Between a robot's wrist body and its last reducer, a housing must carry the reducer and guide its input shaft. The datum is the wrist body's front face, which has a Ø40 seat 6 mm deep round a Ø35 opening, and eight M3 threads on Ø56. The reducer's flange is Ø63 and bears 19 mm ahead of the datum; its Ø48 pilot and body reach 15 mm back from there, with an O-ring round the pilot, and its eight screws pass through to the wrist. A Ø3 dowel, 27 mm from the axis, runs from the reducer into the wrist and clocks them. The input shaft turns in two 688 bearings (8 × 16 × 5) whose outer faces lie 25 and 3 mm behind the datum. The tool loads it with 180 N, 90 mm ahead of the datum, and 18 N·m of torque. It is exposed to coolant, and 300 are needed a year.

Nearly every surface is round about one axis, so the nose is turned from 6061-T6, then drilled and anodised against coolant.

A Ø26 sleeve reaches back into the wrist and holds the two bearings. A shoulder of Ø13.5 between their seats keeps the outer rings 12 mm apart.

The pilot is 5.5 mm long in a seat 6 mm deep. The 0.5 mm under it makes sure that the flange lands first; a pilot that touched bottom would let the screws bend the reducer's seat. In front, the Ø48 bore is 15.5 mm deep, which leaves the reducer 0.5 mm free as well.

The dowel clocks reducer and wrist, not the nose, so its hole here is Ø3.2 and doesn't fight the pilots. It leaves 1.4 mm of wall to the bore.

Screw friction carries the torque: 8 × 2.5 kN × 0.15 × 0.028 m = 84 N·m against 18. A band 3 mm wide and Ø64 runs round the rear edge.

The reducer's O-ring seals the Ø48 bore, but not the rear face, where coolant would creep past the pilot into the wrist if the metal were bare. So that face goes on with a thin film of liquid gasket, laid between the pilot and the holes, from Ø41 to Ø50. The screws squeeze it until metal meets metal, so the flange still seats square. Each time the nose comes off, the film must be cleaned away and laid anew.

CAD program (FreeCAD, mm):

```python
"""Nose."""

import math
import FreeCAD as App
import Part
from FreeCAD import Vector

EDGE = 0.5
SLIP = 0.03
FLOAT = 0.2
CLEAR = {3: 3.4, 4: 4.5, 5: 5.5, 6: 6.6, 8: 9, 10: 11}
NOSE_X = 49
NOSE_D = 63
NOSE_L = 19
NOSE_BAND = 3
NOSE_PILOT = 40
NOSE_DOWEL_R = 27
NOSE_SEAT, NOSE_RELIEF = 6, 0.5  # the pilot ends short of its seat's floor, so that only the nose's flange bears
MITRE_BACK = 23
J5_SEAT = 41
J6_PCD, J6_SCREW, J6_SCREWS = 56, 3, 8
J6_PILOT, J6_LENGTH = 48, 15
J6_DOWEL = 3
B688_OD, B688_WIDTH = 16, 5
J5_JOURNAL_THICK = 5
SHIM = 1
GEAR_BEARINGS = (MITRE_BACK + SHIM, J5_SEAT + J5_JOURNAL_THICK)  # the outer faces of the input shaft's two bearings, from the wrist's tilt axis, which lies NOSE_X behind the datum


def ring(z, pcd, count):
    start = 180 / count
    angles = [math.radians(start + k * 360 / count) for k in range(count)]
    return [Vector(pcd / 2 * math.cos(a), pcd / 2 * math.sin(a), z) for a in angles]


def revolved(points):
    """A body of revolution about Z, from the points (r, z) of its profile."""
    corners = [Vector(r, 0, z) for r, z in points]
    face = Part.Face(Part.makePolygon(corners + corners[:1]))
    return face.revolve(Vector(0, 0, 0), Vector(0, 0, 1), 360)


def drill_shape(d, depth):
    """A drilled hole with its 140 degree point."""
    point = d / 2 * math.tan(math.radians(20))
    return revolved([(0, 0), (d / 2, 0), (d / 2, -depth), (0, -depth - point)])


def drilled(places, d, depth):
    return [drill_shape(d, depth).translated(p) for p in places]


def stepped(start, steps, way, edge):
    """The points (r, z) along steps (diameter, where it ends), with the outer edges chamfered."""
    points = []
    for k, (d, end) in enumerate(steps):
        begin = steps[k - 1][1] if k else start
        before = way * (d - steps[k - 1][0]) / 2 if k else edge
        after = way * (d - steps[k + 1][0]) / 2 if k + 1 < len(steps) else edge
        a, b = (0 if v <= 0 else v if v < edge + 0.5 else edge for v in (before, after))  # a small step is all chamfer
        points += [(d / 2 - way * a, begin), (d / 2, begin + max(a, edge))] if a else [(d / 2, begin)]
        points += [(d / 2, end - max(b, edge)), (d / 2 - way * b, end)] if b else [(d / 2, end)]
    return [p for k, p in enumerate(points) if not k or math.dist(p, points[k - 1]) > 1e-6]


def turned(start, outside, inside, edge=EDGE):
    """The same from its outer and inner steps."""
    return revolved(stepped(start, outside, 1, edge) + stepped(start, inside, -1, edge)[::-1])


def twin_seats(od, width, z0, z1):
    return [(od, z0 + width), (od - 2.5, z1 - width), (od, z1)]


back, front = (z - NOSE_X for z in GEAR_BEARINGS)
# The rear face, at z = 0, seats metal to metal on a film of liquid gasket, from diameter 41 to 50, which isn't drawn
nose = turned(
    back,
    [(B688_OD + 10, NOSE_RELIEF - NOSE_SEAT), (NOSE_PILOT - SLIP, 0), (NOSE_D + 1, NOSE_BAND), (NOSE_D, NOSE_L)],
    [*twin_seats(B688_OD, B688_WIDTH, back, front), (B688_OD + 6, NOSE_L - J6_LENGTH - 0.5), (J6_PILOT, NOSE_L)],
)
holes = drilled(ring(NOSE_L, J6_PCD, J6_SCREWS), CLEAR[J6_SCREW], NOSE_L + 1)
holes += drilled([Vector(NOSE_DOWEL_R, 0, NOSE_L)], J6_DOWEL + FLOAT, NOSE_L + 1)  # the dowel passes freely from the reducer to the wrist body
nose = nose.cut(holes)

result = nose
Part.show(result)
```
